Air leaking in under the lid of a robot's dust bin costs suction at the floor. This seal closes the joint.

- The bin's rim measures 172.2 x 47.2 mm outside, with corners of 4.5 mm. Its wall is 1.6 mm thick.
- With the lid shut, 1.0 mm remains between rim and lid.
- A rib on the lid's underside begins 3.3 mm inside the outer edge.
- The pressure inside falls to as much as 10 kPa below the room's.
- Two small hand catches shut the lid, so the seal must yield easily. It stays on the lid when that is opened.

One per robot, 50,000 a year.

The joint is flat and the catches are weak, so a soft foam suits it better than solid rubber. Its cells must be closed: open ones, squeezed by only a third, would still let air through. I take sheet 1.5 mm thick: in a gap of 1.0 it is squeezed by a third, enough to follow small waves in both mouldings.

Suction helps. At 10 kPa the air presses on 172 x 47 mm of lid with about 80 N, so the joint tightens when it matters.

The ring follows the rim's outer edge and is 3.1 mm wide. That is nearly twice the wall, so it still covers the rim if it is stuck on a little askew, and it ends 0.2 mm short of the lid's rib, which guides it into place. The inner corners have a radius of 1.4 mm.

It is cut in one piece on a steel-rule die, with adhesive on the lid's side. A single ring has no butt joint to leak.

The model, in OpenSCAD:

```openscad
// Bin gasket.

$fn = 96;

DRAFT = 0.6;
LEAN = tan(DRAFT);
SHELF_Z = 22.2;
BIN = [-85.6, 85.6, 15.4, 61.6];
BIN_RIM = 69.4;
BIN_FLARE = (BIN_RIM - SHELF_Z) * LEAN;

THIN_FOAM = 1.5;

eps = 0.01;

function grown(box, by) = [box[0] - by, box[1] + by, box[2] - by, box[3] + by];

// A rounded rectangle, given as x0, x1, y0, y1.
module box(size, r) {
    translate([size[0] + r, size[2] + r])
        offset(r = r)
            square([size[1] - size[0] - 2 * r, size[3] - size[2] - 2 * r]);
}

difference() {
    linear_extrude(THIN_FOAM)
        box(grown(BIN, BIN_FLARE), r = 4 + BIN_FLARE);
    translate([0, 0, -eps])
        linear_extrude(THIN_FOAM + 2 * eps)
            box(grown(BIN, BIN_FLARE - 3.1), r = 1.4);
}
```
